Inside a hollow robot joint, one piece must hold the motor's stator in line with the gear. Zero is the gear's rear face; heights run toward the motor.

The gear's fixed ring is 170 mm in diameter. Its 136 mm pilot stands 3 mm into your part, with a 1 mm O-ring round it. Sixteen M8 screws on a 150 mm circle come through and reach 14 mm past the face. They clamp the gear against 1,380 N·m. The shaft's front bearing, 52 mm outside and 7 wide, ends at height 16, with a 1 mm wave spring before it; the 40 mm shaft passes through. The stator, 115 x 58 mm, lies from 18 to 76 and reacts 10.8 N·m. At 80 a brake plate closes the end: 115 mm pilot, 3 mm long, and four M4 screws on a 123 mm circle, reaching 7 mm in. All of it slides in through a 171 mm bore. 400 a year.

Gear, bearing and stator must share one axis, so all their seats are turned in one piece of 6061 bar.

The front is a flange, 170 mm in diameter and 16 mm thick, tapped right through for the M8 screws. To hold 1,380 N·m by friction each needs 1,380 / (0.075 x 16 x 0.15) = 7.7 kN, and 14 mm of engagement, 1.75 diameters, bears that well in aluminium. The recess for the gear's pilot has a step at its mouth, 0.8 mm deep and 1.5 long, for the O-ring.

The web behind it has a 52 mm seat, 8 mm deep, for bearing and spring. A 46 mm hole lets the shaft through and leaves a shoulder for the spring.

From there a sleeve with an 8 mm wall runs back to height 80. The stator is glued into it: 10.8 N·m puts only 0.01 MPa on the bond. The wall also takes the four M4 threads, with 2 mm on each side, and its open end centres the brake plate.

The part in OpenSCAD (millimetres):

```openscad
// Large motor carrier. Here z = 0 is the housing's output face, and the gear's rear face lies at z = 89: take 89 off any z for its height.

$fn = 96;
eps = 0.01;

PITCH = 0.7;  // of the plate's M4 screws
LEAD = 0.5;  // lead-in chamfer

// Sizes of the motor. Sizes named _r or _circle are radii.
stator_r = 57.5;
carrier_r = 65.5;
bearing = [6808, 40, 52, 7];  // number, bore, outside, width
plate = 9;
plate_screw = [4, 16];  // thread, length
wall_circle = (stator_r + carrier_r) / 2;

// Sizes of the joint. Its axis is z, from the housing's output face toward the cap.
RUN_GAP = 1;
SPIGOT = 3;
STATOR_STEP = 2;
WAVE_SPRING = 1;
CASE_GLAND = [0.8, 1.5];  // depth, length
count = 16;
joint_bearing = 24;  // width
spline_r = 85;
cup = 64;
spigot_r = 68;
stack_circle = 75;
stack_thread = 8;
web = 16;
stator = 58;

bearing_end = RUN_GAP + joint_bearing;
spline_end = bearing_end + cup;
web_end = spline_end + web;
carrier_end = web_end + STATOR_STEP + stator + SPIGOT + 1;

seat = bearing[2] / 2;
recess = spline_end + SPIGOT + 0.5;
floor_z = web_end - bearing[3] - WAVE_SPRING;

// The point at a distance from one corner toward another.
function toward(a, b, distance) =
    let (p = [a[0], a[1]], q = [b[0], b[1]])
    p + (q - p) * distance / norm(q - p);

// The corners of a profile; a third number on a corner chamfers it by so much.
function broken(profile) =
    let (n = len(profile))
    [for (k = [0 : n - 1])
        let (corner = profile[k])
        each len(corner) > 2
            ? [toward(corner, profile[(k + n - 1) % n], corner[2]),
               toward(corner, profile[(k + 1) % n], corner[2])]
            : [corner]];

module circle_of(count, r, z) {
    for (k = [0 : count - 1])
        rotate([0, 0, 360 * k / count])
            translate([r, 0, z])
                children();
}

// A blind tapped hole, down from its mouth, with the core drill's run-out below the thread.
module tapped(d, pitch, depth) {
    run_out = 2.5 * pitch;
    translate([0, 0, -depth])
        cylinder(d = d, h = depth + eps);
    translate([0, 0, -depth - run_out])
        cylinder(d = d - pitch, h = run_out + eps);
}

motor_carrier_profile = [
    [seat - 3, recess],
    [spigot_r, recess],
    // The step for an O-ring in the mouth of a pilot's bore, from the bore to the face.
    [spigot_r, spline_end + CASE_GLAND[1]],
    [spigot_r + CASE_GLAND[0], spline_end + CASE_GLAND[1]],
    [spigot_r + CASE_GLAND[0], spline_end, 0.3],
    // flange
    [spline_r, spline_end, LEAD],
    [spline_r, web_end, LEAD],
    [carrier_r, web_end],
    [carrier_r, carrier_end, LEAD],
    [stator_r, carrier_end, LEAD],
    [stator_r, web_end + STATOR_STEP],
    [stator_r - 2, web_end + STATOR_STEP],
    [stator_r - 2, web_end],
    [seat, web_end, LEAD],
    [seat, floor_z],
    [seat - 3, floor_z]
];

module motor_carrier_holes() {
    circle_of(count, stack_circle, spline_end - eps)
        cylinder(d = stack_thread, h = web + 2 * eps);
    circle_of(4, wall_circle, carrier_end)
        tapped(plate_screw[0], PITCH, plate_screw[1] - plate + 1.5);
}

difference() {
    rotate_extrude($fn = 288)
        polygon(broken(motor_carrier_profile));
    motor_carrier_holes();
}
```
